Two small motors in a toy car, one for drive and one for steering, each need a pinion, and one part should serve both. The motor's shaft is 2.0 mm thick and ends 10 mm from the motor's face. Its last 2.2 mm are knurled to 2.08 mm over the crests. A boss round the shaft stands out 1.7 mm.

The drive's wheel has 40 teeth, 12.0 mm from the shaft, between 4.0 and 6.4 mm from the motor's face. The steering's wheel has 30 teeth, 9.5 mm away, between 2.9 and 5.1 mm. Both are PA6, module 0.5, with a profile shift of −0.4, and both come within 1.7 mm of the shaft's axis. Stall torque is 2.4 N mm, and the unloaded speed is up to 12,000 rpm. That makes 200,000 pinions a year.

Both centre distances lead to eight teeth at module 0.5. So few teeth would be deeply undercut, so they get a shift of +0.4, and their tips are trimmed slightly to leave a land.

Only about 0.5 mm of plastic remains between root and shaft. A press fit there could split the pinion. The bore under the teeth is therefore 2.08 mm and just passes the knurl. A plain hub, 5.4 mm across and 2.6 mm long, does the gripping: its bore is 2.0 mm and its wall 1.7 mm.

The hub can't lie beside the wheels, which come too close to the shaft, so it sits at the shaft's end. The pinion is pressed on until both end flush, which needs no gauge. Its teeth then run from 2.4 to 7.4 mm from the motor, clear of the boss and across both wheels.

It is moulded in acetal, which suits small teeth against PA6.

The part in CadQuery (millimetres):

```python
"""Pinion. z = 0 is the toothed end, 2.4 mm from the motor's face; z runs toward the shaft's end."""

import math
import cadquery as cq

MOTOR_SHAFT_D = 2.0
MOTOR_KNURL_D = 2.08
MODULE, PRESSURE_ANGLE, BACKLASH, SHIFT, TIP_TRIM = 0.5, 20.0, 0.12, 0.4, 0.08  # the small gears' tips are trimmed, to leave a land
PINION_Z, PINION_L, PINION_HUB = 8, 5.0, (5.4, 2.6)  # teeth, their length, the hub's diameter and length


def gear(teeth, shift=0.0):
    """An involute gear's outline, with a tooth on +x."""
    pitch, angle = MODULE * teeth / 2, math.radians(PRESSURE_ANGLE)
    base, tip, root = pitch * math.cos(angle), tip_r(teeth, shift), pitch - MODULE * (1.25 - shift)
    involute = lambda a: math.tan(a) - a
    thick = MODULE * (math.pi / 2 + 2 * shift * math.tan(angle)) - BACKLASH / 2
    half = lambda r: thick / (2 * pitch) + involute(angle) - involute(math.acos(min(base / r, 1)))
    polar = lambda r, a: (r * math.cos(a), r * math.sin(a))
    low, step = base, 2 * math.pi / teeth
    mid = (low + tip) / 2
    sketch = cq.Workplane("XY").moveTo(*polar(root, -half(low)))
    for a in [k * step for k in range(teeth)]:
        sketch = (
            sketch.lineTo(*polar(low, a - half(low)))
            .threePointArc(polar(mid, a - half(mid)), polar(tip, a - half(tip)))
            .lineTo(*polar(tip, a + half(tip)))
            .threePointArc(polar(mid, a + half(mid)), polar(low, a + half(low)))
            .lineTo(*polar(root, a + half(low)))
        )
        if a < (teeth - 1.5) * step:
            sketch = sketch.lineTo(*polar(root, a + step - half(low)))
    return sketch.close()


def tip_r(teeth, shift=0.0):
    return MODULE * (teeth / 2 + 1 + shift) - (TIP_TRIM if shift > 0 else 0)


hub_d, hub_l = PINION_HUB
free, tight, stop = MOTOR_KNURL_D / 2, MOTOR_SHAFT_D / 2, PINION_L + hub_l

hub = cq.Workplane("XY").workplane(offset=PINION_L).circle(hub_d / 2).extrude(hub_l)
bore = (
    cq.Workplane("XZ")
    .polyline([(0, 0), (free + 0.15, 0), (free, 0.15), (free, PINION_L + 0.2), (tight, PINION_L + 0.4), (tight, stop), (0, stop)])
    .close()
    .revolve(360, (0, 0, 0), (0, 1, 0))
)

result = gear(PINION_Z, SHIFT).extrude(PINION_L).union(hub).cut(bore)
```
